A helicopter gearbox splits its power over four like layshafts, 112 mm from its axis. We need 96 shafts a year. Positions run aft from the gear cover's joint face.

- Each takes 194 N m at 9,240 rpm from a 76-tooth wheel. The wheel's hub, from 8 to 48 mm, has an internal spline of module 1.5 with 20 teeth at 25°. A 3 mm hole marks the wheel tooth that lies in line with a spline tooth; all four marks are set outward.
- It drives a 92-tooth output wheel of module 2 and 20°, from 238 to 292 mm, at the same centre distance of 112 mm.
- The four must share the load although teeth may be 0.02 mm out of place. All must mesh at both ends.
- Roller bearings of 25 mm bore sit at −7 to 8 mm and 304 to 328 mm.
- A hexagonal quill, 10 mm across flats and 14 mm long, enters the front end at −20 mm to drive an accessory.
- Oil is sprayed on teeth and bearings.

A centre distance of 112 mm leaves 20 teeth for the pinion, which I cut in one with the shaft. Its teeth carry 194 / 0.02 = 9.7 kN, so I use 20MnCr5: turned, hobbed and case-hardened, with the flanks finished true to the ground journals.

Load sharing comes from a waist of 27 mm, 166 mm long. It twists by 194,000 × 166 / (80,000 × 52,200) = 0.0077 rad, or 0.15 mm at the pinion's pitch circle. An error of 0.02 mm then shifts only about an eighth of the load.

So slender a waist can't also hold the pinion straight. On the two end bearings alone it runs 183 mm to the pinion, and a mean bending moment of about 210 N m turns its ends against each other by 210,000 × 183 / (206,000 × 26,100) = 0.007 rad. That tilts the pinion by about 0.004 rad, or 0.2 mm over the 54 mm of contact, and the bearings by 0.004 to 0.005 rad, where such rollers bear about 0.001.

A third roller bearing, 35 × 72 × 17 mm, therefore sits right ahead of the pinion, on a 35 mm journal from 219 to 236 mm. It leaves the waist only the bending from the wheel, about 28 N m in the mean, which turns its ends by 28,000 × 166 / (206,000 × 26,100) = 0.0009 rad. The front bearing takes half of that and about 0.0004 rad from the shaft inside the wheel, 0.0008 rad in all. Between the third bearing and the rear one, 88 mm apart, a mean of 111 N m turns the shaft by 111,000 × 88 / (206,000 × 73,700) = 0.0006 rad. These two bearings tilt by up to about 0.0004 rad, and the pinion, near the middle, by about 0.0001.

The bearing is of type NU, whose inner ring comes off. The ring is pressed on from the front, over the collar and against the pinion. The journal is as thick as the pinion's root, so a relief 2 mm wide and 0.3 mm deep between them lets hob and grinding wheel run out.

I ask the gear case's designer for a carrier with four 72 mm seats, 112 mm from the axis, dowelled and bolted into the case, then bored there in line with the end bearings' seats. It must end at 236 mm, 2 mm ahead of the output wheel, and go in over the four shafts before their 76-tooth wheels, which can't pass it. The oil system's designer is asked for a jet at each of these bearings.

The waist is now weakest beside the collar. The wheel's teeth bend it there with about 53 N m, which gives 28 MPa, and the torque adds 50 MPa of shear; without the third bearing it would bear 380 N m and 197 MPa beside the pinion. Fillets of 2 mm ease both its ends.

The pinion is 58 mm wide and overlaps its mate by 2 mm each side. One of its teeth lines up with a spline tooth, so all four shafts can be timed alike. A 34 mm collar stops the wheel's hub, and circlip grooves lie outside both end bearings.

The model, in CadQuery:

```python
"""Layshaft. The long waist twists, so that all four layshafts share the load."""

from math import acos, cos, pi, radians, sin, tan
import cadquery as cq

PLAY = 0.05  # on the radius of a spigot, or the flank of a spline
SMALL_GRIP, LARGE_GRIP = 0.008, 0.012  # bearing journals, k5
LEAD_IN = 0.5
SHAFT_FILLET = 2
HUB_FILLET = 0.8
CIRCLIPS = {12: (11.5, 1, 1.8), 25: (23.9, 1.2, 3), 45: (42.5, 1.75, 4.7), 52: (55, 2, 4.7)}
POWER_ROLLER = (40, 68, 15)
LAY_FRONT_ROLLER = (25, 52, 15)
LAY_REAR_ROLLER = (25, 62, 24)
LAY_MIDDLE_ROLLER = (35, 72, 17)
SPLINE_ANGLE = 25
SHAFT_SPLINE = (1.5, 20)
NECK_D = 25.5
GEAR_MODULE = 2
LAY_PINION = 20
COVER_BEARING_X, FIRST_MESH, SECOND_MESH, BULKHEAD_X, ACCESSORY_X = -7, (14, 38), (238, 292), 304, -20
COVER_BOSS_X = COVER_BEARING_X + POWER_ROLLER[2]
AFT, FORE = 1, -1


def across(x):
    """The plane across the shaft at x: its axes are y and z."""
    return cq.Workplane("YZ", origin=(x, 0, 0))


def flank(module, teeth, root, tip, pressure, thinner):
    """Radius and half tooth angle at the root, and at three points of the involute."""
    pitch = module * teeth / 2
    base = pitch * cos(radians(pressure))

    def half(r):
        roll = acos(min(base / r, 1))
        return (pi * module / 2 - thinner) / (2 * pitch) + tan(radians(pressure)) - radians(pressure) - tan(roll) + roll

    start = max(base, root + 0.25 * module)
    return [(r, half(r)) for r in (root, start, (start + tip) / 2, tip)]


def toothed(points, teeth, sketch):
    """All teeth of a wheel from one flank; a tooth stands on the plane's y."""
    def spot(k, index, side):
        r, half = points[index]
        angle = pi / 2 + 2 * pi * k / teeth + side * half
        return r * cos(angle), r * sin(angle)

    sketch = sketch.moveTo(*spot(0, 0, -1))
    for k in range(teeth):
        if k > 0:
            sketch = sketch.lineTo(*spot(k, 0, -1))
        sketch = (
            sketch.lineTo(*spot(k, 1, -1))
            .threePointArc(spot(k, 2, -1), spot(k, 3, -1))
            .lineTo(*spot(k, 3, 1))
            .threePointArc(spot(k, 2, 1), spot(k, 1, 1))
            .lineTo(*spot(k, 0, 1))
        )
    return sketch.close()


def steps(start, sizes, lead=LEAD_IN):
    """A shaft from (diameter, end) steps, with a lead-in at each corner that stands out."""
    radii = [0, *(d / 2 for d, _ in sizes), 0]
    ends = [start, *(end for _, end in sizes)]
    section = []
    for before, r, after, x0, x1 in zip(radii, radii[1:], radii[2:], ends, ends[1:]):
        section += [(x0, r - lead), (x0 + lead, r)] if r - before > lead else [(x0, r)]
        section += [(x1 - lead, r), (x1, r - lead)] if r - after > lead else [(x1, r)]
    return section


def foot(x, d):
    """Selects the circle of diameter d at the foot of the shoulder at x."""
    r = d / 2 + 0.1
    return cq.selectors.BoxSelector((x - 0.1, -r, -r), (x + 0.1, r, r), boundingbox=True)


def circlip_groove(d, x, way):
    """Ends and radius of the groove for a circlip that bears on the face at x."""
    root, thick, _ = CIRCLIPS[d]
    return (*sorted((x, x + way * (thick + 0.1))), root / 2)


def hexagon(flats):
    """The corners of a hexagon with two flats square to the plane's x."""
    r = flats / 2 / cos(pi / 6)
    return [(r * cos(pi / 6 + k * pi / 3), r * sin(pi / 6 + k * pi / 3)) for k in range(6)]


def journal(bearing):
    """The diameter of a shaft under a bearing's inner ring."""
    return bearing[0] + (LARGE_GRIP if bearing[0] > 18 else SMALL_GRIP)


def spline_tip(size):
    return size[0] * (size[1] + 1)


class Teeth:
    """Involute teeth cut into a blank along X."""

    def __init__(self, module, number, x0, x1, pressure=SPLINE_ANGLE, thinner=PLAY):
        self.module = module
        self.number = number
        self.x0 = x0
        self.x1 = x1
        self.pressure = pressure
        self.thinner = thinner


def spur(number, x0, x1):
    return Teeth(GEAR_MODULE, number, x0, x1, 20, 0.1)


def spur_tip(teeth):
    return teeth.module * (teeth.number + 2)


def tooth_gaps(teeth):
    """The material to cut from between the teeth."""
    pitch_r = teeth.module * teeth.number / 2
    tip_r = pitch_r + teeth.module * (1.1 if teeth.pressure == 20 else 0.6)
    points = flank(teeth.module, teeth.number, pitch_r - 1.25 * teeth.module, tip_r, teeth.pressure, teeth.thinner)
    rim = across(teeth.x0).circle(spur_tip(teeth) / 2 + 1)
    return toothed(points, teeth.number, rim).extrude(teeth.x1 - teeth.x0)


LAY_NOSE, LAY_COLLAR, LAY_END, QUILL_FLATS, QUILL_DEPTH = ACCESSORY_X + 0.2, FIRST_MESH[1] + 10, BULKHEAD_X + LAY_REAR_ROLLER[2], 10, 14
WAIST_D, HUB_D = 27, 33
RELIEF_D, RELIEF = 34.4, 2  # lets hob and grinding wheel run out beside the pinion
LAY_SPLINE, LAY_TEETH = Teeth(*SHAFT_SPLINE, COVER_BOSS_X + 1, LAY_COLLAR - 16), spur(LAY_PINION, SECOND_MESH[0] - 2, SECOND_MESH[1] + 2)
LAY_MIDDLE_X = LAY_TEETH.x0 - LAY_MIDDLE_ROLLER[2]  # the bearing here holds the pinion straight
LAYSHAFT = steps(LAY_NOSE, [
    (20, COVER_BEARING_X - 4), (journal(LAY_FRONT_ROLLER), LAY_SPLINE.x0), (spline_tip(SHAFT_SPLINE), LAY_SPLINE.x1), (NECK_D, LAY_COLLAR),
    (34, LAY_COLLAR + 5), (WAIST_D, LAY_MIDDLE_X), (journal(LAY_MIDDLE_ROLLER), LAY_TEETH.x0 - RELIEF), (RELIEF_D, LAY_TEETH.x0),
    (spur_tip(LAY_TEETH), LAY_TEETH.x1), (HUB_D, BULKHEAD_X), (journal(LAY_REAR_ROLLER), LAY_END + 4)])
LAYSHAFT_GROOVES = [circlip_groove(LAY_FRONT_ROLLER[0], COVER_BEARING_X, FORE), circlip_groove(LAY_REAR_ROLLER[0], LAY_END, AFT)]

shaft = (
    cq.Workplane("XY")
    .polyline([(LAYSHAFT[0][0], 0), *LAYSHAFT, (LAYSHAFT[-1][0], 0)])
    .close()
    .revolve(360, (0, 0, 0), (1, 0, 0))
)
shaft = shaft.edges(foot(LAY_COLLAR + 5, WAIST_D) + foot(LAY_MIDDLE_X, WAIST_D)).fillet(SHAFT_FILLET)
shaft = shaft.edges(foot(LAY_TEETH.x1, HUB_D)).fillet(HUB_FILLET)

for x0, x1, r in LAYSHAFT_GROOVES:
    shaft = shaft.cut(across(x0).circle(r + 3).circle(r).extrude(x1 - x0))

shaft = shaft.cut(tooth_gaps(LAY_SPLINE)).cut(tooth_gaps(LAY_TEETH))

quill = across(LAY_NOSE).polyline(hexagon(QUILL_FLATS)).close().extrude(QUILL_DEPTH)  # drives an accessory
result = shaft.cut(quill)
```
